The screw that holds a tap handle sits in a pocket in the handle's top. We need a lid for it.
- Pocket: 14 mm bore, 4.5 mm deep from the top face, with its mouth opened to 14.8 mm. Below that it narrows to about 13 mm.
- Top face of the handle: flat, 17.7 mm across.
- The lid must stay in when the handle is knocked or wiped, yet come out with a fingernail, undamaged, whenever the valve is serviced.
- Water should not run into the pocket.
- It is the most visible spot on the handle, and is plated like the rest.
- 24,000 a year.

A thread would need a tool and a snap edge would wear, so I let rubber do the holding. The cap carries a bought 11 x 1.5 O-ring in a groove 11.5 across and 2 wide. In the 14 mm bore the ring has 1.25 of room, a squeeze of 17%: enough to grip and to keep water out.

The plug is 13.5 across, so only the ring touches the bore and the cap can tilt as it is prised. It is 4 long and stops short of the narrower part of the pocket. Under the 17 mm rim a groove 0.5 high and 0.8 deep takes a fingernail.

Everything is round, so it is turned from C360 brass bar and parted off. A low step on top breaks up the plain disc.

The model, in CadQuery:

```python
"""Cap."""

import cadquery as cq

POCKET_D = 14
CAP_D, CAP_T, CAP_NAIL = 17, 1.6, 0.8  # a groove under its rim takes a nail
CAP_PLUG_D, CAP_PLUG_L, CAP_GROOVE_D, CAP_GROOVE_W, CAP_RING_Z = POCKET_D - 0.5, 4, 11.5, 2, -2  # only the O-ring touches the pocket's bore, so the cap can tilt out


def groove(outer, z0, z1, d):
    return [(outer / 2, z0), (d / 2, z0), (d / 2, z1), (outer / 2, z1)]


CAP_PLUG = [(CAP_PLUG_D / 2 - 0.3, -CAP_PLUG_L), (CAP_PLUG_D / 2, 0.3 - CAP_PLUG_L)]
CAP_GROOVE = (CAP_RING_Z - CAP_GROOVE_W / 2, CAP_RING_Z + CAP_GROOVE_W / 2, CAP_GROOVE_D)
CAP = [(CAP_PLUG_D / 2, 0), (CAP_D / 2 - CAP_NAIL, 0), (CAP_D / 2 - CAP_NAIL, 0.5), (CAP_D / 2, 0.5), (CAP_D / 2, CAP_T - 0.6),
       (CAP_D / 2 - 0.3, CAP_T - 0.3), (6.8, CAP_T - 0.3), (6.5, CAP_T), (0, CAP_T)]

result = (
    cq.Workplane("XZ")
    .polyline([(0, -CAP_PLUG_L), *CAP_PLUG, *groove(CAP_PLUG_D, *CAP_GROOVE), *CAP])
    .close()
    .revolve(360, (0, 0), (0, 1))
)
```
